A camera carriage rides on parallel arms; the upper pair keeps it level. Design the upper arm, 300 a year.

Its pivots are 160 mm apart. Both are shoulder screws, 6 mm across and 6 mm long under the head, with polymer bushes of 6 x 8 x 5.8 mm that belong in the arm. Another arm passes 3.1 mm outside the screw heads' inner faces.

At the top of the swing the arm must land on a 4 mm pin. The pin's centre is then 22 mm from the carriage pivot, toward the other one, and 6.5 mm off the line between pivots.

When someone picks up the crawler by its camera, the pair is pushed endwise with 700 N. The lift's motor can press each arm on its pin with 160 N. Expect sewage and knocks.

The pin fixes the arm's edge: 6.5 − 2 = 4.5 mm from the centre line, so the bar is 9 mm deep. Within the 6 mm shoulder I make it 5 mm thick. The bushes stand out 0.4 mm on each side and take the rubbing.

Buckling is the case to check. A 5 x 9 mm aluminium bar, 160 mm long, holds about 2,500 N, so even one arm alone would carry the 700 N. On the stop, 160 N at 22 mm from one pivot bends it with 45 MPa; 6061-T6 yields at about 275.

The eyes are 12 mm across, which leaves 2 mm round the bushes, and 15 mm radii lead into the bar. The bores are 7.98 mm for a press fit. The arm is milled from plate and anodised blue, and its outline is symmetrical, so one arm fits either side.

The part in CadQuery (millimetres):

```python
"""Upper arm."""

import cadquery as cq

LEAD = 0.3  # lead-in on seats and shaft ends
SNUG = 0.02  # off the hole of a bought pin or bush
ARM_L = 160
ARM_T = 5
UPPER_ARM = (12, 9)
ARM_BUSH_D = 8

eye_d, depth = UPPER_ARM
eyes = [(0, 0), (ARM_L, 0)]
bush_d = ARM_BUSH_D - SNUG

arm = (
    cq.Workplane("XY")
    .box(ARM_L, depth, ARM_T, centered=(False, True, False))
    .pushPoints(eyes)
    .circle(eye_d / 2)
    .extrude(ARM_T)
)
arm = arm.edges("|Z").filter(lambda e: abs(e.Center().y) > 1).fillet(15)
arm = (
    arm.faces(">Z")
    .workplane(origin=(0, 0, ARM_T))
    .pushPoints(eyes)
    .cskHole(bush_d, bush_d + 2 * LEAD, 90)
)

result = arm
```
